Closes the underside of a sealed servo, below its circuit board. Datum: middle of the base, x toward the motor, z up; mm.
- Meets a tube at z 4: outline 40.5×20, R1, opening 37.7×17.2 with corners cut along x+y=23.6.
- Saddles in the tube, 5 wide, run from x 10.55 to both sides and to the +x end; the cover must go on one way round only.
- A 0.8 sealing cord runs 0.875 inside the outline.
- The board, 35.2×14.8, fills z 3 to 4, corners cut along x+y=21.5. It hangs from other parts; keep 1.6 free below it and back it up in a knock.
- A grommet 8.2 wide reaches inside the −x wall, down to z 4.6.
- Four Ø2 screws at (±17.5, ±7.25) clamp the case from below. Heads Ø4×1.4 may not stand proud; each has an O-ring 1.9×0.6.
- IP67 in fresh water; 100,000 a year.

A shallow tray with seals on both sides suits one moulding, and PA6-GF30 stays stiff under the screw heads.

The cord's groove is 0.6 mm deep, which squeezes it by 25%. Inside it a 1 mm lip locates the tube. The lip is parted for the three saddles, so the cover cannot go on backwards, and cut away at the lead's end, where the grommet would foul it.

The floor is 1.2 mm thick and leaves 1.8 mm under the board. Four corner ledges stop 0.2 mm short of the board: they catch it in a knock but do not press on its solder joints.

Each screw head seats at z 1.6, so it stays 0.2 mm inside the base. Above the seat a gland 0.45 mm deep lets the head squeeze its O-ring by 25% and then bear on solid plastic. The corners are relieved round the heads.

The part in CadQuery (millimetres):

```python
"""Bottom cover."""

from math import radians, sqrt, tan
import cadquery as cq

LENGTH, WIDTH, CORNER_R = 40.5, 20, 1
Z_TUBE = 4
Z_DECK = 21
DRAFT = 0.5
EDGE_R, ROOT_R, SEAM_BEVEL = 0.25, 0.4, 0.1
MIDDLE_X = 2
MOTOR_X = MIDDLE_X + 8.55
COVER_WALL = 1.3
COVER_PLAY = 0.05
TUBE_WALL = 1.4
SADDLE_W = 5
LIP_PLAY, LIP_T, LIP_H, LIP_CORNER, LEAD_IN = 0.15, 0.8, 1, 23.1, 0.3
ROOM_L, ROOM_W = LENGTH - 2 * TUBE_WALL, WIDTH - 2 * TUBE_WALL
LIP_L, LIP_W = ROOM_L - 2 * LIP_PLAY, ROOM_W - 2 * LIP_PLAY
FLOOR_T, LEDGE, LEDGE_PLAY = 1.2, 1.5, 0.2
RELIEF, RELIEF_H, FOOT_LEAN = 4.7, 1.1, 12
GATE_W, GATE_H, GATE_T = 0.8, 1.6, 0.1
SCREW_INSET = 2.75
HEAD_D = 4
Z_HEAD_SEAT = 1.6
SCREW_CLEAR_D = 2.2
SCREWS = [(i * (LENGTH / 2 - SCREW_INSET), j * (WIDTH / 2 - SCREW_INSET)) for i in (-1, 1) for j in (-1, 1)]
GROOVE_W = 0.95
GROOVE_DEPTH = 0.6
GROOVE_INSET = COVER_WALL + COVER_PLAY - GROOVE_W / 2
SCREW_GLAND_D = 3.5
SCREW_GLAND_H = 0.45
SLOT_W = 7
GROMMET_BARB = 0.6
Z_PLATE = Z_DECK
MOTOR_L = 17
HEADROOM = 0.4  # between what must not touch
BOARD_T = 1
Z_BOARD = Z_PLATE - MOTOR_L - BOARD_T


def level(z):
    return cq.Workplane("XY", origin=(0, 0, z))


def case_outline(z, inset=0, corner_r=CORNER_R):
    outline = (
        cq.Sketch()
        .rect(LENGTH - 2 * inset, WIDTH - 2 * inset)
        .vertices()
        .fillet(corner_r - inset)
        .reset()
    )
    return level(z).placeSketch(outline)


def octagon(z, length, width, corner, inset=0):
    """A rectangle whose corners are cut off along x + y = corner, to pass inside the case screws."""
    x, y, corner = length / 2 - inset, width / 2 - inset, corner - inset * sqrt(2)
    a, b = corner - y, corner - x
    return level(z).polyline(
        [(x, -b), (x, b), (a, y), (-a, y), (-x, b), (-x, -b), (-a, -y), (a, -y)]
    ).close()


def gasket_groove(z, depth):
    outer = case_outline(z, GROOVE_INSET - GROOVE_W / 2, SCREW_INSET).extrude(-depth)
    inner = case_outline(z, GROOVE_INSET + GROOVE_W / 2, SCREW_INSET).extrude(-depth)
    return outer.cut(inner)


def saddles(z, height, play=0):
    """Three bands from the motor's axis, to both sides and to the near end; the middle case's saddles lie in them."""
    across = level(z).center(MOTOR_X, 0).box(SADDLE_W + 2 * play, WIDTH, height, centered=(True, True, False))
    along = level(z).center(MOTOR_X, 0).box(
        LENGTH / 2 - MOTOR_X, SADDLE_W + 2 * play, height, centered=(False, True, False)
    )
    return across.union(along)


def case_lip(z, height):
    """The lip that enters the middle case. It is parted for the saddles, so it goes in one way round only."""
    return (
        octagon(z, LIP_L, LIP_W, LIP_CORNER)
        .extrude(height)
        .faces(">Z")
        .edges()
        .chamfer(LEAD_IN)
        .cut(octagon(z, LIP_L, LIP_W, LIP_CORNER, LIP_T).extrude(height))
        .cut(saddles(z, height, HEADROOM))
    )


parting, ledge = Z_TUBE - SEAM_BEVEL, Z_BOARD - LEDGE_PLAY

# Walls with a bevelled seam, a foot that leans in, and the gate's stub at the motor end
foot_inset = (parting - RELIEF_H) * tan(radians(2 * DRAFT))
tray = (
    case_outline(parting)
    .extrude(SEAM_BEVEL, taper=45)
    .union(case_outline(parting).extrude(RELIEF_H - parting, taper=2 * DRAFT))
    .union(case_outline(RELIEF_H, foot_inset).extrude(-RELIEF_H, taper=FOOT_LEAN))
    .faces("<Z")
    .edges()
    .fillet(EDGE_R)
)
gate = level(parting - GATE_H).center(LENGTH / 2, 0).box(2 * GATE_T, GATE_W, GATE_H, centered=(True, True, False))
tray = tray.union(gate)

# corner reliefs for the screw heads
reliefs = (
    level(0)
    .rarray(LENGTH, WIDTH, 2, 2)
    .rect(2 * RELIEF, 2 * RELIEF)
    .extrude(RELIEF_H)
    .edges("|Z")
    .fillet(RELIEF - SCREW_INSET)
)
tray = tray.cut(reliefs)

# Room for the board, which is soldered to motor and potentiometer; four corner ledges back it in a knock
room = octagon(ledge, LIP_L, LIP_W, LIP_CORNER, LIP_T).extrude(Z_TUBE - ledge)
well = (
    octagon(FLOOR_T, LIP_L, LIP_W, LIP_CORNER - LEDGE, LIP_T)
    .extrude(ledge - FLOOR_T)
    .faces("<Z")
    .edges()
    .fillet(ROOT_R)
)
tray = tray.cut(room).cut(well)

# Gasket groove and locating lip, cut away for the grommet's barb
barb = level(Z_TUBE).center(-LENGTH / 2, 0).box(6, SLOT_W + 2 * GROMMET_BARB, LIP_H, centered=(True, True, False))
tray = tray.cut(gasket_groove(Z_TUBE, GROOVE_DEPTH)).union(case_lip(Z_TUBE, LIP_H)).cut(barb)

# Screw holes, each with a seat for the head and a shallow gland in which the head squeezes its O-ring
for diameter, height in (
    (HEAD_D + 0.2, Z_HEAD_SEAT),
    (SCREW_GLAND_D, Z_HEAD_SEAT + SCREW_GLAND_H),
    (SCREW_CLEAR_D, Z_TUBE),
):
    tray = tray.cut(level(0).pushPoints(SCREWS).circle(diameter / 2).extrude(height))

result = tray
```
